- Job: carries the base motor's torque to the large gear on a robot's base reducer.
- Datum: the motor's flange face. Distances run along the shaft, away from the motor.
- Motor shaft: 22 mm across, from a shoulder at 4 mm to its end at 50 mm. Its key is 6 mm wide and stands 2.5 mm proud. There is an M6 thread in the shaft's end.
- Mating gear: 77 teeth, module 2, 20° pressure angle, with teeth from 44 to 58 mm. The shafts are 100 mm apart.
- It goes in with the motor, through a 56 mm bore. The room ends at 63 mm.
- Load: 15.1 N m peak in both directions, at about 3,000 rpm.
- It runs in grease, at 0 to 45 °C.
- 300 a year.

The 100 mm centres and module 2 call for 100 teeth in all, so the pinion has 23. Its 50 mm tip circle passes the 56 mm bore.

The peak puts 15.1 / 0.023 = 657 N on the teeth, reversing all day. I use 16MnCr5, hobbed soft and then case-hardened, for a hard flank over a tough core. The bore and the flanks are ground afterwards.

The mating gear lies mostly beyond the shaft's end, so the teeth overhang it. They run from 42 to 60 mm, 2 mm past the gear on each side, which forgives axial error. A 36 mm hub reaches back to the shaft's shoulder and leaves 4.2 mm of steel over the keyway.

A 28 mm recess, 9.5 mm deep, hides a washer and the M6 screw's head inside the toothed end. Its floor stands 0.5 mm beyond the shaft, so the screw clamps the pinion and not the shaft. The wall left under the tooth roots is 6.5 mm.

The part in CadQuery (millimetres):

```python
"""J1 pinion, on the base motor's shaft.

The motor's flange face lies on z = 280 and its shaft points down, so a distance from that face is 280 - z.
"""

import math
import cadquery as cq

LEAD_IN = 0.5
KEY_PLAY = 0.3


def spaced(count, start=0):
    return [start + 360 * k / count for k in range(count)]


def polar(radius, angle):
    return radius * math.cos(math.radians(angle)), radius * math.sin(math.radians(angle))


SHAFT_SHOULDER = 4
J1_MOTOR_SHAFT = (22, 50)  # diameter, length
J1_MOTOR_KEY = (6, 2.5)  # wide, standing proud
MODULE = 2
PINION_TEETH = 23
BACKLASH = 0.08
J1_MOTOR_Z = 280
PINION_Z = (220, 238, J1_MOTOR_Z - SHAFT_SHOULDER)


def spur(sketch, teeth):
    """An involute wheel of 20 degrees with a tooth on +x."""
    pitch = MODULE * teeth / 2
    base, root, tip = pitch * math.cos(math.radians(20)), pitch - 1.25 * MODULE, pitch + MODULE
    involute = lambda r: math.degrees(math.tan(a := math.acos(min(base / r, 1))) - a)
    half = lambda r: 90 / teeth - math.degrees(BACKLASH / 2 / pitch) + involute(pitch) - involute(r)
    low = max(base, root + 0.6)
    radii = [low + (tip - low) * k / 4 for k in range(5)]
    foot = half(low) + math.degrees(0.35 / root)
    for angle in spaced(teeth):
        rise = [polar(root, angle - foot), *(polar(r, angle - half(r)) for r in radii)]
        fall = [*(polar(r, angle + half(r)) for r in radii[::-1]), polar(root, angle + foot)]
        sketch = sketch.moveTo(*rise[0]) if angle == 0 else sketch.lineTo(*rise[0])
        sketch = (
            sketch.spline(rise[1:], includeCurrent=True)
            .lineTo(*fall[0])
            .spline(fall[1:], includeCurrent=True)
        )
    return sketch.close()


def tooth_gaps(teeth, start, end):
    blank = cq.Workplane("XY", origin=(0, 0, start - 0.5)).circle(MODULE * (teeth / 2 + 2))
    return spur(blank, teeth).extrude(end - start + 1)


def keyway(bore, key, start, end):
    """A DIN 6885 keyway towards +x."""
    reach = bore / 2 + key[1] + KEY_PLAY
    return cq.Workplane("XY", origin=(0, 0, start)).box(reach, key[0], end - start, centered=(False, True, False))


PINION_R, PINION_HUB, PINION_BORE = MODULE * (PINION_TEETH / 2 + 1) - 0.02, 36, J1_MOTOR_SHAFT[0]
PINION_WASHER_Z = J1_MOTOR_Z - J1_MOTOR_SHAFT[1] - 0.5
PINION_PROFILE = [
    (14, PINION_Z[0]),
    (PINION_R, PINION_Z[0]),
    (PINION_R, PINION_Z[1]),
    (PINION_HUB / 2, PINION_Z[1]),
    (PINION_HUB / 2, PINION_Z[2] - LEAD_IN),
    (PINION_HUB / 2 - LEAD_IN, PINION_Z[2]),
    (PINION_BORE / 2 + LEAD_IN, PINION_Z[2]),
    (PINION_BORE / 2, PINION_Z[2] - LEAD_IN),
    (PINION_BORE / 2, PINION_WASHER_Z),
    (14, PINION_WASHER_Z),
]

pinion = (
    cq.Workplane("XZ")
    .polyline(PINION_PROFILE)
    .close()
    .revolve(360, (0, 0, 0), (0, 1, 0))
    .cut(tooth_gaps(PINION_TEETH, *PINION_Z[:2]))
    .cut(keyway(PINION_BORE, J1_MOTOR_KEY, PINION_Z[0], PINION_Z[2]))
)

result = pinion
```
